Small drive pulley, one per robot, 400 a year. It sits on the servo motor that bends a welding robot's wrist and drives a 28-tooth pulley at 1.4 : 1 through an HTD 5M belt, 9 mm wide. That pulley has one rim, on the side away from the motor.

Measure from the motor's mounting face. The motor's pilot, 50 mm in diameter, stands 3 mm out from it. The shaft is 8 mm in diameter, with a 2 mm key and an M3 thread in its end. It has a 12 mm shoulder at 6 mm and ends at 18.5 mm. The end screw, M3 x 10, clamps with 3.5 kN through a hardened washer 11 mm in diameter and 1.5 mm thick. The belt runs between 12 and 21 mm. A second belt crosses in front of the shaft from 26 mm on, so nothing may stick out that far.

The motor gives 0.64 N m continuously and 1.9 N m at peak, in both directions, at up to 5,600 rpm. The hub must not work loose under reversals. The belt case is dry and closed.

A ratio of 1.4 from 28 teeth means 20 teeth, which makes the pulley 30.7 mm over its teeth. At the 1.9 N m peak the belt pulls 1.9 / 0.0159 = 120 N, light enough for aluminium. I turn it from 6061 bar, mill the grooves and broach the keyway.

The toothed face is 10 mm wide for the 9 mm belt. One rim, 1 mm thick and 2.5 mm higher than the teeth, stands on the motor's side. An 18 mm hub reaches back over the shaft's shoulder.

Reversals would wear a hub held by its key alone, so it is clamped on the shaft's shoulder by the end screw. Both ends have a recess 13 mm wide and 2.5 mm deep. The rear one takes the shoulder. The front one takes the screw's washer, and its floor lies at 19 mm, 0.5 mm past the shaft's end, so the screw presses on the pulley and not on the shaft.

The part in CadQuery (millimetres):

```python
"""Bend pulley. z = 0 is the hub's rear end, 3.5 mm in front of the motor's mounting face; z points away from the motor."""

import math
import cadquery as cq

SERVO_FLAT_SHAFT, SERVO_FLAT_KEY = 8, 2
BELT_PITCH = 5
PITCH_LINE = 0.57
TOOTH_GAP, TOOTH_DEPTH, PULLEY_FACE, PULLEY_RIM, PULLEY_HUB = 3.4, 2.2, 10, 1, 7
PULLEY_LENGTH, RECESS_D, RECESS = PULLEY_HUB + PULLEY_RIM + PULLEY_FACE, 13, 2.5  # the wrist's pulleys are recessed at both ends, for the shoulder and the end screw
MOTOR_5_TEETH = 20
SHAFT_END = 8


def key_top(shaft, key):
    return shaft / 2 + 0.4 * key


def keyway(shaft, key, z0, z1):
    """DIN 6885 keyway for that motor's key."""
    return cq.Workplane("XY", origin=(0, 0, z0)).box(key_top(shaft, key) + 0.3, key, z1 - z0, centered=(False, True, False))


def pulley_radius(teeth):
    return round(teeth * BELT_PITCH / (2 * math.pi) - PITCH_LINE, 2)


def pulley_teeth(teeth, z0, z1):
    """HTD 5M grooves."""
    return (
        cq.Workplane("XY", origin=(0, 0, z0))
        .polarArray(pulley_radius(teeth) - TOOTH_DEPTH + TOOTH_GAP / 2 + 1, 0, 360, teeth)
        .slot2D(2 + TOOTH_GAP, TOOTH_GAP)
        .extrude(z1 - z0)
    )


WRIST_HUB_D = 18
CHAMFER = 0.4


def wrist_pulley_blank(teeth):
    r, rim, top = pulley_radius(teeth), PULLEY_HUB + PULLEY_RIM, PULLEY_HUB + PULLEY_RIM + PULLEY_FACE
    bore, hub, recess = SHAFT_END / 2, WRIST_HUB_D / 2, RECESS_D / 2
    outline = [
        (bore, RECESS + CHAMFER), (bore + CHAMFER, RECESS), (recess, RECESS), (recess, 0),
        (hub - CHAMFER, 0), (hub, CHAMFER), (hub, PULLEY_HUB),
        (r + 2.5, PULLEY_HUB), (r + 2.5, rim), (r, rim), (r, top),
        (recess, top), (recess, top - RECESS), (bore + CHAMFER, top - RECESS), (bore, top - RECESS - CHAMFER),
    ]
    return cq.Workplane("XZ").polyline(outline).close().revolve(360, (0, 0, 0), (0, 1, 0))


teeth = MOTOR_5_TEETH

pulley = (
    wrist_pulley_blank(teeth)
    .cut(pulley_teeth(teeth, PULLEY_HUB + PULLEY_RIM, PULLEY_HUB + PULLEY_RIM + PULLEY_FACE))
    .cut(keyway(SERVO_FLAT_SHAFT, SERVO_FLAT_KEY, 0, PULLEY_LENGTH))
)

result = pulley
```
